An underwater lamp stands on a post of 40 × 60 × 2 mm box tube with 4 mm outside corners, and this part closes the post's top and gives the lamp's bracket something to screw to. The bracket is 3 mm sheet with two clearance holes for M6 × 10 button-head screws, 30 mm apart, centred on the tube along its 60 mm side. The lamp weighs 1.1 kg and pivots 78 mm above the post; it is removed for service and works in dirty water. Eighty are made a year.

The tube's 2 mm wall can't hold an M6 thread, so the thread has to be in the cap. A 6 mm plate of 304 gives one screw diameter of thread. The 10 mm screws pass 3 mm of bracket and fill the whole 6 mm, with 1 mm standing out into the hollow post.

The outline is the tube's own, 40 × 60 mm with 4 mm corners. The edges are therefore flush, and one weld runs round the joint with no ledge under the bracket.

The blank is laser-cut, and the two holes are drilled and tapped through. Nothing has to be reached from inside the post, so the bracket comes off from above once the lamp is out of it. The lamp's weight is small for this plate; the thread sets its thickness.

The model, in OpenSCAD:

```openscad
// Post cap.

$fn = 96;

eps = 0.01;

plate = 6;
post_tube = [40, 60, 2];
yoke_screws = 30;

module rounded_rectangle(size, r) {
    offset(r = r)
        square([size[0] - 2 * r, size[1] - 2 * r], center = true);
}

module ring(diameter, count, start = 0) {
    for (k = [0 : count - 1])
        rotate([0, 0, start + 360 * k / count])
            translate([diameter / 2, 0, 0])
                children();
}

module cap() {
    difference() {
        translate([0, 0, -plate])
            linear_extrude(height = plate)
                rounded_rectangle([post_tube[0], post_tube[1]], 2 * post_tube[2]);

        ring(yoke_screws, 2, 90)
            translate([0, 0, -plate - eps])
                cylinder(d = 6, h = plate + 2 * eps);
    }
}

cap();
```
